A cryopump's inlet louver is clamped to four cold brackets, and at each one a post takes the clamping force and leads heat from louver to bracket. Heights z, in mm, run into the pump; the post's axis is 85.5 mm from the pump's.

- Bracket: flat underside at z = 24.2, with 0.2 mm indium foil below it.
- An M4 stud hangs from the bracket along the post's axis and ends at z = −4.3. A lock washer, 7.6 mm across, and a nut, 4.1 mm high together, pull the post up with 0.8 N m.
- Louver rib: 1 mm thick, from z = 7.5 to 21, ending 82.25 mm from the pump's axis. It is in place first; the post comes from below.
- Outermost louver ring: 45° cone with a 7.6 mm hole for the post. Its underside comes down to z = 3.4 at the hole.
- Rib and ring are joined to the post permanently.
- High vacuum, 77 K, bake at 80 °C. Yearly need: 1,200.

The post is a thick copper tube with the stud running through it. Clamping force and heat then take the same short way into the bracket. I turn it from 8 mm OFHC bar.

It is 7.5 mm outside, to fit the ring's 7.6 mm hole with a gap for silver braze. The 4.8 mm bore leaves 0.4 mm round the stud, which absorbs small errors between four posts and four studs.

At 22 mm long it spans from the indium down to z = 2. There it stands 1.4 mm below the ring, so the washer bears on the post and can't bend the ring. The stud still shows about 2 mm beyond the nut.

A groove 1.1 mm wide and 0.5 mm deep faces the pump's axis and takes the rib's end. It runs the full length and so is open at the top, since the post has to slide up past a rib that is already in place.

The wall keeps 0.85 mm behind the groove. Tightening pulls with 0.8 / (0.2 × 0.004) = 1,000 N, which on 25.5 mm² is 39 MPa.

The model, in OpenSCAD:

```openscad
// Louver post. Its lower end is at z = 0 here, which is z = 2 in the brief.
// The origin is on the post's axis; the pump's axis lies towards -x.

$fn = 96;

POST_D = 7.5;
POST_BORE = 4.8;
POST_L = 22;
POST_GROOVE = 0.5;
POST_GROOVE_W = 1.1;

eps = 0.01;


module bush(d, bore, length) {
    difference() {
        cylinder(d = d, h = length);
        translate([0, 0, -eps])
            cylinder(d = bore, h = length + 2 * eps);
    }
}


module post() {
    difference() {
        bush(POST_D, POST_BORE, POST_L);
        // takes the rib's end
        translate([-POST_D / 2 - POST_GROOVE, -POST_GROOVE_W / 2, -eps])
            cube([2 * POST_GROOVE, POST_GROOVE_W, POST_L + 2 * eps]);
    }
}

post();
```
